Each travelling truck of a gantry rests on rollers, and their height must be set at assembly by 0.5 mm up or down. We need the pin that holds one roller.

Depths are from the truck's machined seat. A 64 mm bore runs inward from it. The roller has a 25 mm bore, a 62 mm outside diameter and a width of 20.6 mm; its middle belongs at 50 mm depth. A DIN 471 ring, 25 × 1.2, keeps it on. A cap clamps the pin at the seat: it has a 71 mm recess, 3.8 mm deep, and a 61 mm opening, and is 7.94 mm thick. Our pin spanner has 4 mm pegs, 32 mm apart.

The radial load is 5 kN. Pin and roller must come out together through the bore. Make 320 a year.

The adjustment comes from an eccentric: the roller's journal stands 0.5 mm off the axis of the body. Turning the body raises or lowers the roller without shims.

The body is 63.98 mm in diameter, a close fit in the bore. Since the roller is smaller, the whole unit withdraws outward. A 70 mm collar, 4 mm thick, rests on the seat. It stands 0.2 mm proud of the cap's recess, so the cap clamps it. The 60 mm head passes through the cap and has two 4.2 mm spanner holes.

The journal is 25.01 mm, for a light press fit. A 30 mm step keeps the roller clear of the body, and a groove takes the ring. At the step, 5 kN × 10.3 mm gives about 34 MPa.

The pin is turned from heat-treated 42CrMo4; offset jaws produce the eccentric, and the journal is ground.

CAD program (build123d, mm):

```python
"""Carrying roller pin."""

import math
from functools import cache
from typing import NamedTuple
from build123d import *

PZ = (0, 0, 1)
BOTH = (-1, 1)
ECCENTRIC = 0.5
BALL_FIT = 0.01
METRIC = {3: (0.5, 3.4, 5.5, 2.5), 4: (0.7, 4.5, 7, 3), 5: (0.8, 5.5, 8.5, 4), 6: (1, 6.6, 10, 5), 8: (1.25, 9, 13, 6),
          10: (1.5, 11, 16, 8), 12: (1.75, 13.5, 18, 10), 16: (2, 17.5, 24, 14), 30: (2, 32, 46, 0)}


class Roller(NamedTuple):
    """A track roller on an eccentric pin; reach runs from the cap's seat to the roller's middle."""
    d: float
    bore: float
    width: float
    body: float
    reach: float
    cap: float
    screws: float
    m: int


ROLLERS = {"Ram": Roller(35, 12, 15.9, 37, 72, 48, 37, 5), "Guide": Roller(40, 15, 15.9, 42, 66, 58, 45, 6), "Edge": Roller(40, 17, 21, 42, 70, 58, 45, 6),
           "Hold-down": Roller(40, 15, 15.9, 42, 42, 58, 45, 6), "Carrying": Roller(62, 25, 20.6, 64, 50, 80, 64, 6)}
COLLAR_T = 4
CIRCLIPS = {12: (11.5, 1), 15: (14.3, 1), 17: (16.2, 1), 25: (23.9, 1.2), 30: (28.6, 1.5)}  # DIN 471, by shaft: groove diameter, thickness


class Holes(NamedTuple):
    """Like holes. way points out of their mouths; they are cut from `over` above the mouth."""
    points: list
    way: tuple
    d: float
    depth: float
    kind: str = "drill"  # drill, tap, ream, bore, or mouth: only the chamfer at a bore's far end
    blind: bool = False
    recess: tuple = ()  # counterbore: diameter, depth
    sink: float = 0  # countersink's diameter
    over: float = 0


class Round(NamedTuple):
    """A turned piece about z: (diameter, length) steps from z0 upward, outside and inside; grooves are (floor diameter, z, width)."""
    z0: float
    outer: list
    inner: list = []
    grooves: list = []
    chamfer: float = 0.5


def frame(at, way=PZ, along=None):
    return Location(Plane(origin=at, z_dir=way, x_dir=along))


def core_d(m):
    return round(m - METRIC[m][0] + 0.01, 1)


def drilled_depth(h):
    """How deep the drill's full diameter goes."""
    return h.depth + (3 * METRIC[h.d][0] if h.kind == "tap" else 2 if h.kind == "ream" else 0) * h.blind


def revolved(outline):
    with BuildPart() as part:
        with BuildSketch(Plane.XZ):
            Polygon(*outline, align=None)
        revolve(axis=Axis.Z)
    return part.part


@cache
def hole_tool(h):
    r, top = h.d / 2, h.over
    mouth = [(r, top)]
    if h.recess:
        mouth = [(h.recess[0] / 2, top), (h.recess[0] / 2, -h.recess[1]), (r, -h.recess[1])]
    elif h.sink:
        mouth = [(h.sink / 2, 0), (r, r - h.sink / 2)]
    floor = [(r, -h.depth), (0, -h.depth)]
    if h.blind and h.kind != "bore":
        tip, deep = {"tap": lambda: core_d(h.d), "ream": lambda: h.d - 0.3, "drill": lambda: h.d}[h.kind]() / 2, drilled_depth(h)
        floor = [(r, -h.depth), *([(tip, -h.depth), (tip, -deep)] if tip < r else []), (0, -deep - tip / math.tan(math.radians(59)))]
    return revolved([(0, top), *mouth, *floor])


def drill(holes):
    """Cuts the holes in the piece that is being built."""
    tools = [frame(p, h.way) * hole_tool(h._replace(points=(), way=())) for h in holes for p in h.points]
    if tools:
        add(tools, mode=Mode.SUBTRACT)


def seat_tool(s):
    with BuildPart() as tool:
        with BuildSketch(Plane(origin=s.at, z_dir=s.way, x_dir=s.along)):
            if s.r < min(s.size) / 2:
                RectangleRounded(*s.size, s.r)
            elif s.size[0] > s.size[1]:
                SlotOverall(*s.size)
            else:
                Circle(s.r)
        extrude(amount=s.over)
    return tool.part


def mill(seats):
    """Cuts the seats in the piece that is being built."""
    if seats:
        add([seat_tool(s) for s in seats], mode=Mode.SUBTRACT)


def contour(z0, steps, chamfer, inside=False):
    """The (radius, z) line of a row of steps, with every outer corner chamfered."""
    line, z, lean = [], z0, 1 if inside else -1
    for k, (d, length) in enumerate(steps):
        r = d / 2
        before, after = [not 0 <= j < len(steps) or lean * (steps[j][0] - d) > 2 * chamfer for j in (k - 1, k + 1)]
        line += [(r + lean * chamfer, z), (r, z + chamfer)] if before and d else [(r, z)]
        z += length
        line += [(r, z - chamfer), (r + lean * chamfer, z)] if after and d else [(r, z)]
        line = [p for j, p in enumerate(line) if j == 0 or p != line[j - 1]]
    return line


def turn(shape):
    """Revolves a turned piece into the piece that is being built."""
    inner = contour(shape.z0, shape.inner or [(0, sum(l for _, l in shape.outer))], shape.chamfer, True)
    with BuildSketch(Plane.XZ) as section:
        Polygon(*contour(shape.z0, shape.outer, shape.chamfer), *inner[::-1], align=None)
        for d, z, width in shape.grooves:
            with Locations((d / 2, z)):
                Rectangle(5, width, align=Align.MIN, mode=Mode.SUBTRACT)
    revolve(section.sketch, axis=Axis.Z)


def turned(shape, holes=(), seats=()):
    with BuildPart() as part:
        turn(shape)
        mill(seats)
        drill(holes)
    return part.part


def pin_shape(r):
    """Boss, collar and body of a roller pin; the journal below them stands ECCENTRIC off their axis."""
    body = r.reach - r.width / 2 - 3.5
    return Round(-body, [(r.body - 0.02, body), (r.body + 6, COLLAR_T), (r.body - 4, 6)])


def journal_shape(r):
    end, (groove, t) = -r.reach - r.width / 2, CIRCLIPS[r.bore]
    return Round(end - 3.5, [(r.bore + BALL_FIT, r.width + 3.5), (r.bore + 5, 3.5)], grooves=[(groove, end - t - 0.1, t + 0.1)])


def pin_holes(r):
    return [Holes([(s * r.body / 4, 0, COLLAR_T + 6) for s in BOTH], PZ, 4.2, 5, blind=True)]  # for the pin spanner


r = ROLLERS["Carrying"]

with BuildPart() as part:
    turn(pin_shape(r))
    with Locations((ECCENTRIC, 0, 0)):
        add(turned(journal_shape(r)))
    drill(pin_holes(r))

result = part.part
```
